Two of these close the front and rear of a panel conveyor's frame and rest on its legs.

- Datum: the middle of the length, and the floor.
- Ends: the frame's side members stand 3,000 mm apart, with steel end plates to join to.
- Legs: 260 mm wide, centred 920 mm to each side; their tops are at 620 mm.
- A motor on a moving bed comes down to 839 mm above the rear one.
- Load: 4 kN from conveyor and panel, taken as if it all sat midway between the legs. The belts stand only 4 mm above the lowered rollers, so sag should stay well under 1 mm.
- The line's covers are screwed on with M8 at 940 and 1,295 mm, each at 642 and 792 high, and at 1,410/676 and 1,484/642.
- The frame isn't machined after welding. 60 a year.

Depth is cheap here: there are 219 mm between the legs' tops and the motor. The beam uses 195 of them, which leaves 24 mm of air.

It is a channel of 4 mm S235, laser-cut and folded, with 50 mm flanges. That gives 5.6 million mm⁴, and 4 kN in the middle of the 1,840 mm between the legs bends it 0.4 mm. A box section would be stiffer in torsion, but the open back leaves room to reach the cover screws' nuts, and the flat web serves as the frame's outer skin.

The lower flange sits on the legs. The ends are cut square and welded to the side members. All six 9 mm cover holes are laser-cut before folding, so nothing is drilled in the welded frame. The same piece, turned round, serves front and rear.

CAD program (FreeCAD, mm):

```python
"""Table beam."""

import FreeCAD as App
import Part
from FreeCAD import Vector

CLEAR = {3: 3.2, 5: 5.5, 6: 6.6, 8: 9, 10: 11, 12: 13.5, 14: 15.5, 16: 17.5}  # clearance holes, ISO 273
BEND = 1.25  # inside bend radius, in thicknesses
TABLE_X = 1545
TABLE_Z = (620, 1000)
TABLE_T = 4
TABLE_LIP = 45
TABLE_BEAM_TOP = 815
TABLE_BEAM_D = 50
BEAM_HOLES = [(x, z) for x in (940, 1295) for z in (642, 792)] + [(1410, 676), (1484, 642)]


def rounded_block(inset, r):
    """A block as long and deep as the beam, inset at the web and flanges, with its two edges at the web rounded."""
    length = 2 * (TABLE_X - TABLE_LIP)
    height = TABLE_BEAM_TOP - TABLE_Z[0] - 2 * inset
    corner = Vector(-length / 2, inset, TABLE_Z[0] + inset)
    block = Part.makeBox(length, TABLE_BEAM_D - inset, height, corner)
    edges = [e for e in block.Edges if e.BoundBox.XLength > length / 2 and abs(e.CenterOfMass.y - inset) < 1e-3]
    return block.makeFillet(r, edges)


beam = rounded_block(0, (BEND + 1) * TABLE_T).cut(rounded_block(TABLE_T, BEND * TABLE_T))
holes = [Part.makeCylinder(CLEAR[8] / 2, TABLE_T, Vector(x, 0, z), Vector(0, 1, 0)) for x, z in BEAM_HOLES]

result = beam.cut(holes)
Part.show(result)
```
